This base bolts a swivelling vise to a milling table and lets it be clamped at any angle, read to 1 degree. Heights are from the table, radii from the pivot. The table has a T-slot 14; two M12 bolts with collar nuts 25 across and 18 high hold the base, and two 14 mm tenons on M6 screws, 70 apart, align it. The vise body rests at height 29, has a pivot bore 25 wide and 10 deep, and sweeps over the table nuts out to radius 118. Its index line is at radius 73. Two M12 lock bolts at radius 57 pull up with 17 kN each. Their heads are 26 round with flats 20 apart, 7 high, and bear at height 19. They must travel the full circle without spinning. A crank passes at radius 130. Coolant and chips are constant; 1,500 are needed a year.

Full-circle clamping calls for a circular T-slot: throat 14, lips 10 thick, and a room 22 wide and 10.5 high in which the heads' flats cannot turn. The heads enter through a 27 mm hole in the slot's floor, so the lips stay whole all round.

I sand cast it in iron with 1.5 degrees of draft on the flange, then mill and turn the working faces. The flange is a pointed oval, 170 wide and 14 high, which puts metal where the table bolts pull. Its open slots are 15 wide, with seats 26 across sunk 5 mm. That leaves 20 mm under the body for the 18 mm nuts.

The pivot is 24.96 across for a free fit, and 9 high so that it doesn't bottom. A ring 146 across at the top meets the index line and spaces the engraved degrees 1.27 mm apart. With lines alone, zero would look like every other ten-degree line, and a setting could be read 10 degrees wrong. So each ten-degree line has its figure engraved in the 6 mm of plain ring below it, 3 mm high, from 0 at the program's +X anticlockwise to 350. The widest take 7 of the 13 mm from one such line to the next. A 14 mm keyway and two M6 threads take the tenons.

The model, in FreeCAD:

```python
"""Swivel base."""

import math

import FreeCAD as App
import Part
from FreeCAD import Vector

PLAY = 0.04  # running fits
M6 = 6
M6_CORE = 5
M6_TAP_L = 16
M6_DRILL_L = 20
DRILL_POINT = 118
FLANGE_W, FLANGE_R, FLANGE_H = 170, 130, 14  # two arcs make the pointed oval
FLANGE_EDGE_R, DRAFT = 2, 1.5
SLOT_W = 15  # for M12 bolts in a table's T-slot 14, DIN 650
SLOT_Y = 92  # centre of the slot's round end
SEAT_D, SEAT_DEPTH = 26, 5  # sunk so that the body swings over M12 flange nuts, DIN 6331
KEYWAY_W, KEYWAY_DEPTH, TENON_Y = 14, 4, 35  # for two screwed tenons that line the scale's zero up with a T-slot 14
RING_R, RING_FOOT_R, RING_BLEND_R, BASE_H = 73, 77, 1.2, 29
PIVOT_D, PIVOT_H = 25, 9
BOLT_R = 57  # radius of the lock bolts and their circular T-slot
THROAT_W, LIP_H, ROOM_W, ROOM_H = 14, 10, 22, 10.5  # T-slot
ENTRY_D, ENTRY_ANGLE = 27, 52  # lets the bolt heads in from below, clear of the usual settings
TICK_ANGLE, TICK_DEPTH = 60, 0.3  # engraved vee lines
TICK_L = {10: 8.5, 5: 7.5, 1: 5}  # length of every tenth, fifth and single degree
FIGURE_H, FIGURE_W, FIGURE_LINE = 3, 1.8, 0.4  # figures at the ten-degree lines, and the width of their strokes
FIGURE_GAP, FIGURE_STEP = 1.5, 2  # mm below the line; degrees from one figure of a number to the next
FIGURES = ["abcdef", "bc", "abdeg", "abcdg", "bcfg", "acdfg", "acdefg", "abc", "abcdefg", "abcdfg"]  # strokes of 0 to 9, lettered as on a seven-segment display
END_CHAMFER = 0.8
RING_LEAN = math.degrees(math.atan2(RING_FOOT_R - RING_R, BASE_H - FLANGE_H))
TIP_Y = math.sqrt((FLANGE_R - FLANGE_EDGE_R) ** 2 - (FLANGE_R - FLANGE_W / 2 + SLOT_W / 2 + FLANGE_EDGE_R) ** 2) + FLANGE_EDGE_R  # the flange's rounded tips

ORIGIN, X, Y, Z = Vector(0, 0, 0), Vector(1, 0, 0), Vector(0, 1, 0), Vector(0, 0, 1)


def blind_hole(d, depth):
    """A drilled hole from z = 0 down, with the drill's point."""
    point_h = d / 2 / math.tan(math.radians(DRILL_POINT / 2))
    hole = Part.makeCylinder(d / 2, depth, Vector(0, 0, -depth))
    point = Part.makeCone(d / 2, 0, point_h, Vector(0, 0, -depth), Vector(0, 0, -1))
    return hole.fuse(point).removeSplitter()


def tapped_m6():
    """A blind M6 hole from z = 0 down."""
    thread = Part.makeCylinder(M6 / 2, M6_TAP_L, Vector(0, 0, -M6_TAP_L))
    return blind_hole(M6_CORE, M6_DRILL_L).fuse(thread).removeSplitter()


def tick(length):
    """A line of the scale on the ring's +X side."""
    lean, half = math.radians(RING_LEAN), 2 * TICK_DEPTH * math.tan(math.radians(TICK_ANGLE / 2))
    vee = Part.makePolygon([
        Vector(RING_R - TICK_DEPTH, 0, BASE_H),
        Vector(RING_R + TICK_DEPTH, -half, BASE_H),
        Vector(RING_R + TICK_DEPTH, half, BASE_H),
        Vector(RING_R - TICK_DEPTH, 0, BASE_H),
    ])
    return Part.Face(vee).extrude(Vector(math.sin(lean), 0, -math.cos(lean)) * length)


def figure(strokes):
    """A figure below the ten-degree line on the ring's +X side, as deep as the lines."""
    side, top, upright = FIGURE_W - FIGURE_LINE, FIGURE_H - FIGURE_LINE, (FIGURE_H + FIGURE_LINE) / 2
    bars = {  # left, bottom, width, height
        "a": (0, top, FIGURE_W, FIGURE_LINE),
        "b": (side, top / 2, FIGURE_LINE, upright),
        "c": (side, 0, FIGURE_LINE, upright),
        "d": (0, 0, FIGURE_W, FIGURE_LINE),
        "e": (0, 0, FIGURE_LINE, upright),
        "f": (0, top / 2, FIGURE_LINE, upright),
        "g": (0, top / 2, FIGURE_W, FIGURE_LINE),
    }
    drop = TICK_L[10] + FIGURE_GAP + FIGURE_H
    boxes = [Part.makeBox(2 * TICK_DEPTH, w, h, Vector(-TICK_DEPTH, y - FIGURE_W / 2, z - drop)) for y, z, w, h in [bars[s] for s in strokes]]
    shape = boxes[0].fuse(boxes[1:]).removeSplitter()
    return shape.rotated(ORIGIN, Y, -RING_LEAN).translated(Vector(RING_R, 0, BASE_H))


def make_flange():
    """The base's flange as cast: two drafted arcs with a rounded top edge."""
    disc = Part.makeCone(FLANGE_R, FLANGE_R - FLANGE_H * math.tan(math.radians(DRAFT)), FLANGE_H)
    disc = disc.makeFillet(FLANGE_EDGE_R, [e for e in disc.Edges if e.CenterOfMass.z > FLANGE_H - 0.1])
    disc = disc.translated(Vector(FLANGE_R - FLANGE_W / 2, 0, 0))
    return disc.common(disc.rotated(ORIGIN, Z, 180))


def table_slot():
    """An open slot on the +X side, with the flange's rounded tip."""
    half, r = SLOT_W / 2, FLANGE_EDGE_R
    start, bend = TIP_Y - r, r * math.sqrt(0.5)
    outside = Part.makePolygon([
        Vector(TIP_Y, half + r, 0),
        Vector(TIP_Y, SLOT_W, 0),
        Vector(FLANGE_R, SLOT_W, 0),
        Vector(FLANGE_R, -SLOT_W, 0),
        Vector(TIP_Y, -SLOT_W, 0),
        Vector(TIP_Y, -half - r, 0),
    ])
    edges = [
        Part.Arc(Vector(SLOT_Y, -half, 0), Vector(SLOT_Y - half, 0, 0), Vector(SLOT_Y, half, 0)).toShape(),
        Part.LineSegment(Vector(SLOT_Y, half, 0), Vector(start, half, 0)).toShape(),
        Part.Arc(Vector(start, half, 0), Vector(start + bend, half + r - bend, 0), Vector(TIP_Y, half + r, 0)).toShape(),
        *outside.Edges,
        Part.Arc(Vector(TIP_Y, -half - r, 0), Vector(start + bend, -half - r + bend, 0), Vector(start, -half, 0)).toShape(),
        Part.LineSegment(Vector(start, -half, 0), Vector(SLOT_Y, -half, 0)).toShape(),
    ]
    return Part.Face(Part.Wire(edges)).extrude(Vector(0, 0, FLANGE_H))


lip_z = BASE_H - LIP_H
ticks = {step: tick(length) for step, length in TICK_L.items()}
figures = [figure(strokes) for strokes in FIGURES]

ring = Part.makeCone(RING_FOOT_R, RING_R, BASE_H - FLANGE_H, Vector(0, 0, FLANGE_H))
base = make_flange().fuse(ring).removeSplitter()
foot = [e for e in base.Edges if isinstance(e.Curve, Part.Circle) and abs(e.Curve.Radius - RING_FOOT_R) < 0.1]
base = base.makeFillet(RING_BLEND_R, foot)

pivot = Part.makeCylinder((PIVOT_D - PLAY) / 2, PIVOT_H, Vector(0, 0, BASE_H))
pivot = pivot.makeChamfer(END_CHAMFER, [e for e in pivot.Edges if e.CenterOfMass.z > BASE_H + PIVOT_H - 0.1])
base = base.fuse(pivot).removeSplitter()

# Circular T-slot and the bolts' way in
profile = Part.makePolygon([
    Vector(BOLT_R - THROAT_W / 2, 0, BASE_H),
    Vector(BOLT_R - THROAT_W / 2, 0, lip_z),
    Vector(BOLT_R - ROOM_W / 2, 0, lip_z),
    Vector(BOLT_R - ROOM_W / 2, 0, lip_z - ROOM_H),
    Vector(BOLT_R + ROOM_W / 2, 0, lip_z - ROOM_H),
    Vector(BOLT_R + ROOM_W / 2, 0, lip_z),
    Vector(BOLT_R + THROAT_W / 2, 0, lip_z),
    Vector(BOLT_R + THROAT_W / 2, 0, BASE_H),
    Vector(BOLT_R - THROAT_W / 2, 0, BASE_H),
])
base = base.cut(Part.Face(profile).revolve(ORIGIN, Z, 360))
entry = Part.makeCylinder(ENTRY_D / 2, lip_z - ROOM_H + 1, Vector(BOLT_R, 0, 0))
base = base.cut(entry.rotated(ORIGIN, Z, ENTRY_ANGLE))

# Open slots for the table bolts, with rounded tips and sunk seats
slot = table_slot()
seat = Part.makeCylinder(SEAT_D / 2, 2 * SEAT_DEPTH, Vector(SLOT_Y, 0, FLANGE_H - SEAT_DEPTH))
for angle in (90, 270):
    base = base.cut(slot.rotated(ORIGIN, Z, angle))
    base = base.cut(seat.rotated(ORIGIN, Z, angle))

# Keyway from slot to slot, and the threads for the tenons
base = base.cut(Part.makeBox(KEYWAY_W, 2 * SLOT_Y, 2 * KEYWAY_DEPTH, Vector(-KEYWAY_W / 2, -SLOT_Y, -KEYWAY_DEPTH)))
tenon_hole = tapped_m6().rotated(ORIGIN, X, 180)
for y in (-TENON_Y, TENON_Y):
    base = base.cut(tenon_hole.translated(Vector(0, y, KEYWAY_DEPTH)))

# Degree scale, with a number centred below every ten-degree line
lines = [ticks[next(step for step in TICK_L if a % step == 0)].rotated(ORIGIN, Z, a) for a in range(360)]
numbers = [
    figures[int(digit)].rotated(ORIGIN, Z, a + (i - (len(str(a)) - 1) / 2) * FIGURE_STEP)
    for a in range(0, 360, 10)
    for i, digit in enumerate(str(a))
]
base = base.cut(lines + numbers)

result = base
Part.show(result)
```
